A hand-turned worm tilts the head of a welding positioner, and one of these blocks carries its shaft at each end of the worm. The shaft's axis lies 22 mm from the mounting face of a 5 mm upright plate. The block holds a bronze bush of 15 x 21 x 15 mm and backs a thrust bearing washer of 28 mm diameter. Two M6 screws come through the plate, 22 mm apart across the shaft, and reach 7 mm into the block. The worm wheel, 126 mm across, turns with its axis 74 mm from the shaft's, and the washer's seat lies 37 mm to the side of that axis. The thrust is about 1040 N with the heaviest work tipped over. Grease and grinding dust are present. Yearly need: 400.

The nearby wheel decides the outline. Round the shaft the block has a radius of 18 mm, and its face stands 35 mm to the side of the wheel's axis. That leaves at least 3 mm to the wheel's rim; a radius of 24 mm would touch it. Within it, 7.5 mm of wall remain round the 21 mm bore.

The block is milled from 6061 aluminium, 18 mm thick. The thrust goes into the steel washer and the bush is bronze, so the aluminium itself never runs on anything. A recess of 29 mm, 2 mm deep, centres the washer.

The thrust acts 22 mm above the foot, which gives 23 N·m. Over the 9 mm from screws to edge, that is about 1.3 kN a screw, within what an M6 clamps. The two tapped holes are blind and lie beside the bore, so they can be 8.5 mm deep without breaking into it.

CAD program (FreeCAD, mm):

```python
"""Worm block, about the shaft's axis: z runs from the outer face towards the worm, and the mounting face is at y = 22."""

import math
import FreeCAD as App
import Part
from FreeCAD import Vector

Y = Vector(0, 1, 0)
Z = Vector(0, 0, 1)
PITCH = {3: 0.5, 4: 0.7, 5: 0.8, 6: 1, 8: 1.25, 10: 1.5}  # ISO metric coarse
DRILL_POINT = 118

UPRIGHT_Y = 150
WORM_Y = 128
THRUST_D = 28
BLOCK_T = 18
BLOCK_W = 36
BLOCK_BORE = 21
BLOCK_RECESS = 2
BLOCK_SCREW = 11
BLOCK_RISE = UPRIGHT_Y - WORM_Y
BLOCK_HOLES = [(Vector(s * BLOCK_SCREW, BLOCK_RISE, BLOCK_T / 2), -Y, 6, 8.5) for s in (1, -1)]


def drill(shape, at, way, d, depth):
    """A blind tapped hole from its mouth along a way, drawn at its major diameter."""
    pitch = PITCH[d]
    radius = (d - pitch) / 2
    drill_depth = depth + 3 * pitch
    point = radius / math.tan(math.radians(DRILL_POINT / 2))
    shape = shape.cut(Part.makeCylinder(d / 2, depth, at, way))
    shape = shape.cut(Part.makeCylinder(radius, drill_depth, at, way))
    return shape.cut(Part.makeCone(radius, 0, point, at + way * drill_depth, way))


r = BLOCK_W / 2
arc = Part.Arc(Vector(-r, 0, 0), Vector(0, -r, 0), Vector(r, 0, 0)).toShape()
sides = Part.makePolygon([Vector(r, 0, 0), Vector(r, BLOCK_RISE, 0), Vector(-r, BLOCK_RISE, 0), Vector(-r, 0, 0)])
bearing = Part.Face(Part.Wire([arc] + sides.Edges)).extrude(Z * BLOCK_T)

seat = BLOCK_T - BLOCK_RECESS
bearing = bearing.cut(Part.makeCylinder(BLOCK_BORE / 2, BLOCK_T))
bearing = bearing.cut(Part.makeCylinder((THRUST_D + 1) / 2, BLOCK_RECESS, Vector(0, 0, seat)))
bearing = bearing.cut(Part.makeCone(BLOCK_BORE / 2, (BLOCK_BORE + 1) / 2, 0.5, Vector(0, 0, seat - 0.5)))
for hole in BLOCK_HOLES:
    bearing = drill(bearing, *hole)

result = bearing
Part.show(result)
```
